- Job: the bearing at a crane's boom tip from which a grapple hangs and swings.
- Boom tip: rectangular steel tube, 50 mm wide, 60 high, 5 mm wall. The bush crosses it from side to side, with its axis 30 mm behind the tube's open end.
- Pin: 24.9 mm diameter, turning in the bush.
- Fork that carries the pin: cheeks 56 mm apart, one on each side of the tube.
- Load: 6.4 kN across the axis, with slow swinging and knocks.
- Outdoors, in mud and rain. It must take grease from a nipple that stands 9.5 mm high and can be reached only through the tube's open end.
- 300 a year.

The load is light for the size of the pin: 6.4 kN over 25 x 55 mm is 4.7 MPa. A greased steel bore can take that at a slow swing, so I leave out a bronze liner. The bush is turned from S355, which welds straight into the boom's side walls.

At 55 mm long it leaves 1 mm of play in the 56 mm fork and stands 2.5 mm proud of the tube on each side, which gives the weld a corner to sit in. The outside is 35 mm, for a 5 mm wall round the 25 mm bore. That leaves 12.5 mm to the tube's open end, enough for the 9.5 mm nipple. Its M6 hole is at mid-length, so grease spreads both ways. Half-millimetre chamfers at the bore's mouths lead the pin in.

CAD program (FreeCAD, mm):

```python
"""Boom bush."""

import FreeCAD as App
import Part
from FreeCAD import Vector

PIN_D = 25
LEAD = 0.5                                      # lead-in chamfer
NIPPLE_M = 6
TIP_BUSH_D, TIP_BUSH_L = 35, 55                 # outside diameter and length, between the fork's cheeks


def section(outside, inside):
    """Half the section of a turned piece: skins as (diameter, z) with z rising."""
    points = [Vector(d / 2, 0, z) for d, z in outside + inside[::-1]]
    return Part.Face(Part.makePolygon(points + points[:1]))


def skin(d, low, high, edge=LEAD):
    """A plain round skin with both edges broken; a negative edge opens a bore's mouths."""
    return [(d - 2 * edge, low), (d, low + abs(edge)), (d, high - abs(edge)), (d - 2 * edge, high)]


TIP_BUSH = skin(TIP_BUSH_D, -TIP_BUSH_L / 2, TIP_BUSH_L / 2), skin(PIN_D, -TIP_BUSH_L / 2, TIP_BUSH_L / 2, -LEAD)

bush = section(*TIP_BUSH).revolve(Vector(0, 0, 0), Vector(0, 0, 1), 360)
# nipple, reached through the open nose
nipple = Part.makeCylinder(NIPPLE_M / 2, TIP_BUSH_D / 2, Vector(TIP_BUSH_D / 4, 0, 0), Vector(1, 0, 0))
bush = bush.cut(nipple)

result = bush
Part.show(result)
```
